A 12 kV fuse cutout hangs from a crossarm bracket by one fitting, which joins its porcelain insulator to the bracket.

- Insulator: a blind round hole, 36 mm across and 44 deep, square to the insulator's axis. Its mouth lies in a flat 44 mm from that axis. Fired sizes stray by up to 3%.
- Bracket: a horizontal seat 30 mm wide with one vertical M12 bolt, its centre 110 to 140 mm from the insulator's axis, clear of sheds 50 mm in radius.
- The insulator leans 28° from vertical, upper end away from the pole.
- Worst load: 250 N along the insulator's axis, acting 247 mm beyond it on the side away from the bracket, plus 75 N of weight up to 100 mm beyond it.
- Outdoors for 30 years, in rain and frost.
- 20,000 a year.

The hole's size strays, so I cement the fitting in. A 19 mm round shank leaves 8.5 mm of cement all round, and two grooves on each of two sides, 2 mm deep, key it against pulling out. Its end is rounded, so that no edge presses into the cement.

Outside the porcelain the shank turns 28° at a knee 72 mm from the insulator's axis and flattens into a tongue 30 x 10. The 13 mm hole sits 61 mm beyond the knee, about 126 from the axis.

The weakest place is just past the knee, where round runs into flat. The moment there is 250 x 0.329 + 75 x 0.182 = 96 N·m, on roughly 375 mm³: about 255 MPa. S355 bears that. A drop forging gives the crank and the change of section in one piece, with 6° of draft on the tongue's edges. The hole is drilled afterwards and the whole is hot-dip galvanised.

The part in FreeCAD (millimetres):

```python
"""Mounting insert. The origin is its knee, 72 from the insulator's axis; z runs along the tongue toward its tip, x upward."""

import math

import FreeCAD as App
import Part
from FreeCAD import Vector

FORGE_DRAFT = 6
MID_FLOOR = 0
MID_ROD = 19
CEMENT_BED = 4
RIPPLE_R, RIPPLE_DEPTH, RIPPLE_PITCH, RIPPLES = 4, 2, 9, 2  # corrugations that key into the cement
MOUNT_KNEE, MOUNT_ANGLE, MOUNT_L, MOUNT_W, MOUNT_T, MOUNT_TAPER = 72, 28, 79, 30, 10, 22
KNEE_FROM, KNEE_D, KNEE_TO = 57, 17, 36
MOUNT_HOLE, MOUNT_EDGE = 13, 18  # for the M12 bolt of a crossarm bracket


def rounded(corners, x, inset):
    """A wire at x through convex corners (y, z, radius), moved inwards by inset."""
    points = [Vector(x, y, z) for y, z, radius in corners]
    arcs, ends = [], []
    for i, (y, z, radius) in enumerate(corners):
        before = (points[i - 1] - points[i]).normalize()
        after = (points[(i + 1) % len(points)] - points[i]).normalize()
        inward = (before + after).normalize()
        half = before.getAngle(after) / 2
        corner = points[i] + inward * (inset / math.sin(half))
        if radius:
            r = radius - inset
            start = corner + before * (r / math.tan(half))
            end = corner + after * (r / math.tan(half))
            middle = corner + inward * (r / math.sin(half) - r)
            arcs.append(Part.Arc(start, middle, end).toShape())
            ends.append((start, end))
        else:
            arcs.append(None)
            ends.append((corner, corner))
    edges = []
    for i, arc in enumerate(arcs):
        if arc:
            edges.append(arc)
        edges.append(Part.makeLine(ends[i][1], ends[(i + 1) % len(ends)][0]))
    return Part.Wire(edges)


def shank(d, start, end):
    """An insert's round end along Z, corrugated on two sides."""
    rod = Part.makeCylinder(d / 2, end - start, Vector(0, 0, start))
    rod = rod.makeFillet(d / 2 - 1, [e for e in rod.Edges if e.CenterOfMass.z < start + 0.01])
    ripples = []
    for side in (-1, 1):
        for i in range(RIPPLES):
            x = side * (d / 2 + RIPPLE_R - RIPPLE_DEPTH)
            z = start + d / 2 + RIPPLE_R + i * RIPPLE_PITCH
            ripples.append(Part.makeCylinder(RIPPLE_R, 2 * d, Vector(x, -d, z), Vector(0, 1, 0)))
    return rod.cut(ripples)


def tongue(*side):
    """A flat end in the YZ plane, drafted both ways from its middle."""
    corners = [*side, *[(-y, z, r) for y, z, r in reversed(side)]]
    inset = MOUNT_T / 2 * math.tan(math.radians(FORGE_DRAFT))
    middle = rounded(corners, 0, 0)
    halves = [Part.makeLoft([middle, rounded(corners, x, inset)], True, True) for x in (-MOUNT_T / 2, MOUNT_T / 2)]
    return halves[0].fuse(halves[1])


def section(d, placement):
    circle = Part.makeCircle(d / 2)
    circle.Placement = placement
    return Part.Wire(circle)


KNEE = App.Placement(Vector(0, 0, MOUNT_KNEE), App.Rotation(Vector(0, 1, 0), -MOUNT_ANGLE))


def mount_forging():
    neck = KNEE.inverse() * App.Placement(Vector(0, 0, KNEE_FROM), App.Rotation())
    bend = App.Placement(Vector(0, 0, 0), App.Rotation(Vector(0, 1, 0), MOUNT_ANGLE / 2))
    top = App.Placement(Vector(0, 0, KNEE_TO), App.Rotation())

    rod = shank(MID_ROD, MID_FLOOR + CEMENT_BED, KNEE_FROM).transformed(KNEE.inverse().toMatrix())
    sections = [section(MID_ROD, neck), section(KNEE_D, bend), section(MOUNT_T - 2, top)]
    knee = Part.makeLoft(sections, True, False, False, 8)
    flat = tongue((MOUNT_T / 2, 0, 0), (MOUNT_W / 2, MOUNT_TAPER, 20), (MOUNT_W / 2, MOUNT_L, 10))
    return rod.fuse(knee).fuse(flat).removeSplitter()


hole = Part.makeCylinder(MOUNT_HOLE / 2, MOUNT_T, Vector(-MOUNT_T / 2, 0, MOUNT_L - MOUNT_EDGE), Vector(1, 0, 0))

result = mount_forging().cut(hole)
Part.show(result)
```
